Please design the guide column for the lift of a 7 t coil car. Two stand under the saddle and run in the carriage; a cylinder between them does the lifting.

All lengths run from the face of the block that holds the column.
- The block has a socket 75 H7, 80 deep, and a 17.5 hole in its floor for an M16 screw.
- Each column runs in two bronze bushes honed to 75, their middles 180 apart, with a wiper outside each. Bushes and wipers lie between 35 and 295 with the saddle down, and between 435 and 695 with it up.
- With the saddle down, the pit's floor is 798 away.

A full coil at the saddle's very end puts 7 kN m on each column. It slides for 30 coils a day, 250 days a year for 15 years, in scale dust and with weekly grease. Yearly need: 24.

Bending sets the diameter. With 7 kN m on a shaft of 74.92, the stress is 7 × 10⁶/(π × 74.92³/32) = 170 MPa where it leaves the socket. C45 carries that, and a plain round bar is cheap to turn and grind.

The shaft stands 700 out of the block. At full lift the outer wiper ends at 695, so it still runs on a full diameter and keeps scale out. With the saddle down, 98 mm remain to the pit's floor.

The foot, 80 long, is ground to 74.98 for a close fit in the socket. Foot and shaft are ground in one setting, so they share an axis and the column stands as straight as its socket but for the play of the fit, at most 0.06 over the 80, or 0.5 mm at the tip. That grinding takes a centre at each end, and a bare thread gives none: so the thread's mouth has a 60 degree countersink, 20 in diameter.

A 30 mm deep M16 thread in the foot takes the retaining screw; the countersink takes up its first 5 mm, and leaves 25. The other end is tapered over 3 mm, which leads it into wipers and bushes. The surface is oiled, since paint would not survive the sliding. But plain C45 is too soft for 15 years in scale dust: scale beds itself in the bronze and scores the shaft. So before grinding, the shaft is induction hardened to 55 HRC, 2 mm deep, from 25 to its tip. That covers all that bushes and wipers reach, from 35 to 695; the foot and its thread stay soft.

The model, in build123d:

```python
"""Column, drawn upside down: z = 0 is the face of its block, and z points down to the pit."""

from math import radians, tan
from build123d import *

G38_D = 16.66
G38_PITCH = 1.337
PITCH = {4: 0.7, 6: 1, 8: 1.25, 10: 1.5, 12: 1.75, 16: 2, 24: 3, G38_D: G38_PITCH}
CORE = {4: 3.3, 6: 5, 8: 6.8, 10: 8.5, 12: 10.2, 16: 14, 24: 21, G38_D: 15.25}  # core holes
SADDLE_H = 185
COLUMN_SOCKET = 80
COLUMN_SCREW = 16
COLUMN_TAP_DEPTH = 30
COLUMN_CENTRE_D = 20  # 60 degree centre at the thread's mouth, for grinding
COLUMN_D, COLUMN_PLAY, COLUMN_TOP = 75, 0.08, 885  # the bushes are honed to size once they are pressed in
COLUMN_FOOT_D = COLUMN_D - 0.02  # g6 in an H7 socket
COLUMN_L = COLUMN_TOP - SADDLE_H
CENTRE_D = 8
CENTRE_DEPTH = CENTRE_D / 2 / tan(radians(30))
DOWN = (Align.CENTER, Align.CENTER, Align.MAX)


def section(*corners):
    """Half section of a turned piece, from corners (diameter, z) or (diameter, z, radius)."""
    with BuildSketch(Plane.XZ) as half:
        Polygon(*[(d / 2, z) for d, z, *_ in corners], align=None)
        for d, z, radius in [corner for corner in corners if len(corner) == 3]:
            fillet(half.vertices().sort_by_distance((d / 2, z, 0))[0], radius)
    return half.sketch


def drilled(d, depth):
    """A blind hole, from z = 0 down, with the drill's point."""
    with BuildPart() as hole:
        revolve(section((0, 0), (0, -depth - 0.3 * d), (d, -depth), (d, 0)), Axis.Z)
    return hole.part


def core_depth(d, depth):
    return depth + 3 * PITCH[d]


def blind_tap(d, depth):
    """A blind tapped hole, from z = 0 down, with the core drill's run-out and point."""
    core = drilled(CORE[d], core_depth(d, depth))
    with BuildPart() as hole:
        add(core)
        Cylinder(d / 2, depth, align=DOWN)
    return hole.part


# Before grinding, the shaft is induction hardened to 55 HRC, 2 deep, from z = 25 to its tip.
d, tap = COLUMN_D - COLUMN_PLAY, blind_tap(COLUMN_SCREW, COLUMN_TAP_DEPTH)
with BuildPart() as column:
    revolve(section((0, CENTRE_DEPTH * COLUMN_CENTRE_D / CENTRE_D - COLUMN_SOCKET), (COLUMN_CENTRE_D, -COLUMN_SOCKET),
                    (d - 2, -COLUMN_SOCKET), (COLUMN_FOOT_D, 3 - COLUMN_SOCKET), (COLUMN_FOOT_D, 0), (d, 0),
                    (d, COLUMN_L - 3), (d - 2, COLUMN_L), (CENTRE_D, COLUMN_L), (0, COLUMN_L - CENTRE_DEPTH)), Axis.Z)
    with Locations(Location((0, 0, -COLUMN_SOCKET), (180, 0, 0))):
        add(tap, mode=Mode.SUBTRACT)

result = column.part
```
